This piece carries six spring-loaded collector arms and bolts to a vehicle. Heights are from the mounting face; x runs rearwards from the arms' post axis when lowered.

- Two M5 rivet bushes at x = 23, 60 mm apart, with 7 mm shanks flared to 8.4 mm, flush underneath.
- Six upright pins at 14 mm pitch, x = 63.9, seated at height 7. Their 5 mm tails are riveted below, with heads 7 mm wide and 1.5 mm high.
- Each arm has a forward tab 3.2 mm thick and 7.3 mm high. Its tip moves from x = -18 to -11.2 as its underside rises from 6.8 to 29.3 mm.
- Stop the tab at the bottom. Allow it 3.9 mm each way sideways, and 1.4 mm near the top.
- Six fine spring hooks at x = 73.5, height 35.5.
- Loads: 2.2 N·m at a pin seat, 17 N sideways from a tab.
- Inside bends 1.6 mm or more; indoor use; 5,000 a year.

Every interface can be reached by one folded strip, so the base is S355 sheet from a progressive die, zinc plated.

Thickness follows from the pin seat. A strip one pitch wide, 14 x 2 mm, has 9.3 mm³, so 2.2 N·m gives 235 MPa. At 1.5 mm it would be 420 MPa, above yield.

The rear of the floor steps up 5 mm, which leaves the rivet heads 3.5 mm clear of the mounting face. The front is folded up into a comb at x = -12 to -10, where the tab still engages by 1.2 mm at full lift. Its slots are 11 mm wide, narrow to 6 mm and are open at the top, so arms can be lowered in. The 3 mm fingers between them see about 17 x 28 / 3 = 160 MPa from a tab at the top.

The slots start at 6.8 mm, clear of the bend, which ends at 3.6 mm. A rear flange has 2 mm holes for the spring hooks.

CAD program (build123d, mm):

```python
"""Base."""

from math import cos, radians, tan
from build123d import *

PITCH = 14
POLES = 6
PLAY = 0.2
SHEET, BEND_R, BASE_W = 2, 1.6, 88  # the strip bends no tighter
COMB_X, COMB_H = -10, 35
STEP_X, STEP_H, STEP_ANGLE = 51, 5, 45
FLANGE_X, FLANGE_H = 73.5, 39
SLOT_W, SLOT_Z, SLOT_R, NECK_W, NECK_FROM, NECK_TO = 11, 6.8, 1, 6, 31, 33.5  # the slots end clear of the bend
HOOK_HOLE, HOOK_Z = 2, 35.5
NUT_X, NUT_SPAN = 23, 60
NUT_HOLE = 7
NUT_FLARE = 8.4
TAIL_D = 5
LINK_L = 44
REST = 4
EYE_X = 10


def both_sides(half):
    return half + [(-u, v) for u, v in half[::-1]]


ROWS = [(i - (POLES - 1) / 2) * PITCH for i in range(POLES)]
STEP_Z = SHEET + STEP_H
REAR_X = EYE_X + LINK_L * cos(radians(REST))
SWIVEL_X = REAR_X + EYE_X
SLOT = both_sides([(SLOT_W / 2, SLOT_Z), (SLOT_W / 2, NECK_FROM), (NECK_W / 2, NECK_TO), (NECK_W / 2, COMB_H + SHEET)])

run = STEP_H / tan(radians(STEP_ANGLE))
shift = SHEET * tan(radians(STEP_ANGLE / 2))
inner = [(COMB_X, SHEET), (STEP_X, SHEET), (STEP_X + run, STEP_Z), (FLANGE_X, STEP_Z)]
outer = [(COMB_X - SHEET, 0), (STEP_X + shift, 0), (STEP_X + run + shift, STEP_H), (FLANGE_X + SHEET, STEP_H)]
with BuildPart() as base:
    with BuildSketch(Plane.XZ) as side:
        Polygon((COMB_X - SHEET, COMB_H), *outer, (FLANGE_X + SHEET, FLANGE_H), (FLANGE_X, FLANGE_H),
                *inner[::-1], (COMB_X, COMB_H), align=None)
        for corners, radius in (([*inner[:2], outer[2], inner[3]], BEND_R), ([*outer[:2], inner[2], outer[3]], BEND_R + SHEET)):
            fillet([side.vertices().sort_by_distance(c)[0] for c in corners], radius)
    extrude(amount=BASE_W / 2, both=True)
    with BuildSketch(Plane.YZ.offset(COMB_X)) as slots:  # comb slots, narrowed at the top
        with GridLocations(PITCH, 0, POLES, 1):
            Polygon(*SLOT, align=None)
        fillet(slots.vertices(), SLOT_R)
    extrude(amount=-SHEET, mode=Mode.SUBTRACT)
    with BuildSketch(Plane.YZ.offset(FLANGE_X)):
        with Locations([(y, HOOK_Z) for y in ROWS]):
            Circle(HOOK_HOLE / 2)
    extrude(amount=SHEET, mode=Mode.SUBTRACT)
    with Locations([(SWIVEL_X, y) for y in ROWS]):
        Hole((TAIL_D + PLAY / 2) / 2)
    with Locations(Plane((NUT_X, 0, 0), x_dir=(1, 0, 0), z_dir=(0, 0, -1))), GridLocations(0, NUT_SPAN, 1, 2):
        CounterSinkHole(NUT_HOLE / 2, NUT_FLARE / 2, counter_sink_angle=90)

result = base.part
```
